The lower half of a toy robot's head carries the whole head on its neck. Measure from the middle of the seam, y rearward, z up.

The neck is two upward pegs at x 0, y ±6.4, on faces at z -27.3. Each is 7.6 mm long, 6.58 mm over two arms and 6.3 mm over the others, and parallel up to its 1.1 mm nose. A child presses the head on with 10 to 20 N a peg. A cross tube below reaches up to z -28.4. In front of the neck, from y -21.5 to -11.9, a 36 mm wheel hangs on a pin at x 0, z -32.8, 8 mm above its centre. At rest its rim reaches up to z -22.8; the head's underside stops its swing at 22° each way.

The upper shell is 71 mm wide at the seam, from y -23 to 26, with 1.2 mm walls. Its two ST2.2 × 6.5 screws come down at x ±4, y 0, heads seated at z 1.2. The halves share a face plate (57 × 38.5 mm, R12, tongue 61 × 14 mm, 3.4 to 4.6 mm behind the front) and 5.76 mm ear pins on the x axis, seated at x ±36.6, barbs 8.6 mm further in.

Yearly need: 100,000.

Two sockets take the neck's pegs, so the head cannot turn. They are 8 mm deep for pegs of 7.6 mm. Each grips on a parallel land of 6.55 mm, 2.6 mm long, and has draft on both sides of it, so the mould's pins draw. This stiff socket is less tight than a tube would be.

The shell is ABS, moulded in two plates with 1.2 mm walls. It goes down to z -22.3. Over the hanging wheel's rim its rounded front edge lies 0.1 mm higher and leaves a gap of 0.6 mm, which a swing of 22° closes; two hollow feet and the socket bosses reach z -27.3, 1.1 mm clear of the cross tube.

Two slim bosses rise to the seam for the screws, which enter them by 5.3 mm. They are cored from below against sink marks, and a rib ties them together. Grooves for the face's tongue and half-round seats for the ear pins open at the seam, so both parts are laid in before the head is closed. Two fingers at the rear wall locate the upper shell. The floor has two 4 mm slots.

CAD program (CadQuery, mm):

```python
"""Head bottom."""

import math
import cadquery as cq

WALL = 1.2
RIB = 1.0  # at its tip
DRAFT = 0.6  # degrees
GRIP_DRAFT = 1.2  # beside the land of a peg, socket or bearing
SHUT_OFF = 3  # where the halves of a mould shut on each other
PLAY = 0.1
LEAD_IN = 0.3
CUBE = 11  # across a connector's flats
TUBE_D = 8.8
SHORT_TUBE = 21
STEP = SHORT_TUBE + CUBE  # from node to node on a short tube
PITCH = 2 * STEP / 5  # between the tray's pegs: a long tube, pushed home, spans five
PEG_L = 7.6
PEG_NOSE = 1.1
PEG_GRIP = PEG_L - PEG_NOSE
GRIP_LAND = 2.6  # pegs and sockets along a mould's pull are parallel for this length
PEG_SOCKET_DEPTH = PEG_L + 0.4
STIFF_SOCKET = 6.55  # in the head, the panels, the gear case and the lamp, whose walls give less than a tube's: 10 to 20 N
HOLE_D = 5.68  # at its waist
RECESS_D = 7.2
RECESS_DEPTH = 0.9
PIN_D = 5.76  # a slotted pin springs 0.08 in at the waist of a cross hole
WHEEL_D = 36
WHEEL_W = 9.6
TRAY_PEGS = (6, 9)
TRAY_COLLAR = 3.6  # between an upper and a lower post
ARM_SLOPE = 45
ARM_REACH = 4 * STEP * math.cos(math.radians(ARM_SLOPE))  # from the shoulders, over row 7, to the hands, over the front row
ROW = [0, *(ARM_REACH + PITCH * (k - 7) for k in range(1, TRAY_PEGS[1]))]
AXLE_Z = WHEEL_D / 2
TRAY_Z = AXLE_Z + CUBE / 2 + SHORT_TUBE + TRAY_COLLAR / 2
RAIL_Z = 2 * TRAY_Z - AXLE_Z
YOKE_Z = RAIL_Z + STEP
SCREW_L = 6.5
PILOT_D = 1.75
BOSS_D = 4.4
HEAD_AT = (0, (ROW[1] + ROW[2]) / 2, YOKE_Z + 32.8)
HEAD_W = 71
HEAD_FRONT = 23
HEAD_REAR = 26
HEAD_DOWN = 22.3
HEAD_CORNER = (19, 16)  # upper and lower
HEAD_EDGE = (10, 15)  # front and rear
HEAD_DRAFT = 1
CROWN_HOLES = [(-4, 0), (4, 0)]
FOOT = (19.5, 25.5)
FOOT_X = 17
FOOT_TAPER = 10
FOOT_Z = YOKE_Z + CUBE / 2 - HEAD_AT[2]
NECK_SOCKETS = [(0, ROW[1] - HEAD_AT[1]), (0, ROW[2] - HEAD_AT[1])]
CHEEK_SLOT = (4, 4)
CHEEK_SLOTS = [(-23.5, -16), (23.5, -16)]
EAR_SEAT_X = 36.6
EAR_SEAT_D = 13
FACE = (57, 38.5, 12)  # width, height, corner
FACE_GAP = 0.1
FACE_SKIRT = 4.6
LEAN = math.tan(math.radians(DRAFT))
GRIP_LEAN = math.tan(math.radians(GRIP_DRAFT))


def post(places, d, tip, root, lean=LEAN):
    """Round bosses or cored holes along z: d across at the tip, wider by their draft at the root."""
    length = abs(root - tip)
    way = cq.Vector(0, 0, math.copysign(1, root - tip))
    if lean:
        solid = cq.Solid.makeCone(d / 2, d / 2 + lean * length, length, dir=way)
    else:
        solid = cq.Solid.makeCylinder(d / 2, length, dir=way)
    return cq.Workplane(obj=cq.Compound.makeCompound([solid.moved(cq.Location((x, y, tip))) for x, y in places]))


def bore(places, d, start, end):
    """Plain holes along z."""
    return post(places, d, start, end, 0)


def pilots(places, mouth, floor):
    """Cored holes for tapping screws, at their size half way down the thread."""
    return post(places, PILOT_D - 2 * LEAN * (abs(floor - mouth) - SCREW_L / 2), floor, mouth)


def lead_in(places, d, mouth, way):
    """Chamfers the mouths of holes that open toward way along z."""
    return post(places, d - 0.2, mouth - way * (LEAD_IN + 0.1), mouth, 1)


def peg_sockets(places, mouth, floor, land_from=PEG_GRIP - GRIP_LAND):
    """Sockets for pegs along z, with a parallel land that grips, draft on each side of it and a lead-in."""
    way = math.copysign(1, floor - mouth)
    first, last = mouth + way * land_from, mouth + way * (land_from + GRIP_LAND)
    return (
        post(places, STIFF_SOCKET, first, mouth, GRIP_LEAN)
        .union(bore(places, STIFF_SOCKET, first, last))
        .union(post(places, STIFF_SOCKET - 2 * GRIP_LEAN * abs(floor - last), floor, last, GRIP_LEAN))
        .union(lead_in(places, STIFF_SOCKET + 0.1, mouth, -way))
    )


def block(places, size, root, tip, r=0, taper=DRAFT):
    """Rounded blocks or pockets along z: of that size at the root, narrower by their draft at the tip."""
    outline = cq.Sketch().push(places).rect(*size).reset()
    if r:
        outline = outline.vertices().fillet(r).reset()
    solid = cq.Workplane("XY").placeSketch(outline).extrude(abs(tip - root), taper=taper)
    if tip < root:
        solid = solid.mirror("XY")
    return solid.translate((0, 0, root))


def rib(places, size, tip, root):
    """Ribs along z, of that size at the tip."""
    return block(places, [s + 2 * LEAN * abs(tip - root) for s in size], root, tip)


def head_body(height, inset=0):
    """Half of the head from its seam up, or down for a negative height; with an inset, the room in it."""
    w, top = HEAD_W / 2 - inset, abs(height) - inset
    front, rear = HEAD_FRONT - inset, HEAD_REAR - inset
    lean = top * math.tan(math.radians(HEAD_DRAFT))
    side = (
        cq.Workplane("YZ")
        .polyline([(-front, 0), (rear, 0), (rear - lean, top), (lean - front, top)])
        .close()
        .extrude(HEAD_W, both=True)
    )
    body = (
        cq.Workplane("XZ")
        .polyline([(-w, 0), (w, 0), (w - lean, top), (lean - w, top)])
        .close()
        .extrude(HEAD_W, both=True)
        .edges("|Y and >Z")
        .fillet(HEAD_CORNER[height < 0] - inset)
        .intersect(side)
    )
    for end, radius in zip(("<Y", ">Y"), HEAD_EDGE):
        body = body.faces(end).edges().filter(lambda e: e.Center().z > 1).fillet(radius - inset)
    return body.mirror("XY") if height < 0 else body


def face_opening(way):
    """The face's notch in the upper (way 1) or lower half."""
    w, h = FACE[0] / 2 + FACE_GAP + 0.35, FACE[1] / 2 + FACE_GAP
    top = w - h * math.tan(math.radians(SHUT_OFF))
    return (
        cq.Workplane("XZ", origin=(0, -(HEAD_FRONT - FACE_SKIRT - 2), 0))
        .polyline([(-w, 0), (w, 0), (top, way * h), (-top, way * h)])
        .close()
        .extrude(12)
        .edges("|Y and >Z" if way > 0 else "|Y and <Z")
        .fillet(FACE[2] + FACE_GAP)
    )


def head_half(height):
    """What both halves share: the shell, the face's opening and grooves, and the seats of the ear pins."""
    way, front = math.copysign(1, height), -HEAD_FRONT
    groove = (front + FACE_SKIRT - WALL - PLAY, front + FACE_SKIRT + PLAY)
    ear_rib = EAR_SEAT_X - WHEEL_W + RECESS_DEPTH + RIB / 2 + PLAY
    cheek = FACE[0] / 2 + 5
    ribs = (
        rib([(x, groove[0] - 3) for x in (-cheek, cheek)], (10, 6), 0, height)
        .union(rib([(x, groove[1] + RIB / 2) for x in (-cheek, cheek)], (12, RIB), 0, height))
        .union(rib([(x, 0) for x in (-ear_rib, ear_rib)], (RIB, PIN_D + 4), 0, height))
        .intersect(head_body(height, WALL / 2))
    )
    half = head_body(height)
    for side in (-1, 1):
        seat = (
            cq.Workplane("XY")
            .polyline([
                (side * (HEAD_W / 2 - 1), 0),
                (side * (HEAD_W / 2 - 1), EAR_SEAT_D / 2 + 0.5),
                (side * (EAR_SEAT_X - 0.1), EAR_SEAT_D / 2),
                (side * EAR_SEAT_X, 0),
            ])
            .close()
            .revolve(360, (0, 0, 0), (1, 0, 0))
        )
        half = half.union(seat)
    half = (
        half.cut(cq.Workplane("XY", origin=(0, 0, -way * HEAD_W)).box(2 * HEAD_W, 2 * HEAD_W, 2 * HEAD_W))
        .cut(head_body(height, WALL))
        .union(ribs)
        .cut(face_opening(way))
        .cut(cq.Workplane("YZ").circle(HOLE_D / 2).extrude(HEAD_W, both=True))
    )
    for x in (-EAR_SEAT_X, EAR_SEAT_X):
        half = half.cut(cq.Workplane("YZ", origin=(x, 0, 0)).circle(RECESS_D / 2).extrude(RECESS_DEPTH, both=True))
    return half


floor, feet = WALL - HEAD_DOWN, [(-FOOT_X, 0), (FOOT_X, 0)]
pads = (
    block(feet, FOOT, floor + 2.5, FOOT_Z, 4.2, taper=FOOT_TAPER)
    .edges("<Z")
    .fillet(1.2)
    .cut(head_body(-HEAD_DOWN, WALL / 2))
)

# two fingers set the top half on the rear wall
rear = HEAD_REAR - WALL
fingers = (
    rib([(-12, rear - 1), (12, rear - 1)], (RIB, 3), 0, floor)
    .intersect(head_body(-HEAD_DOWN, WALL / 2))
    .union(block([(-12, rear - 1.3), (12, rear - 1.3)], (RIB, 2.4), 0, 2, taper=2))
)

body = (
    head_half(-HEAD_DOWN)
    .union(pads)
    .cut(block(feet, [s - 2 * WALL + 0.1 for s in FOOT], floor + 3, FOOT_Z + WALL, 3.2, FOOT_TAPER))
    .union(post(NECK_SOCKETS, TUBE_D, FOOT_Z, -HEAD_DOWN))
    .union(post(NECK_SOCKETS, TUBE_D - 0.2, FOOT_Z + PEG_SOCKET_DEPTH + WALL, floor))
    .union(post(CROWN_HOLES, BOSS_D - 0.2, 0, floor))
    .union(rib([(0, 0)], (2 * CROWN_HOLES[1][0], RIB), -2, floor))
    .cut(peg_sockets(NECK_SOCKETS, FOOT_Z, FOOT_Z + PEG_SOCKET_DEPTH))
    .cut(block(CHEEK_SLOTS, CHEEK_SLOT, -HEAD_DOWN, floor + 5, 0.5))
    .cut(pilots(CROWN_HOLES, 0, -SCREW_L))
    .cut(post(CROWN_HOLES, 2, -SCREW_L - WALL, -HEAD_DOWN))
    .union(fingers)
)

result = body
```
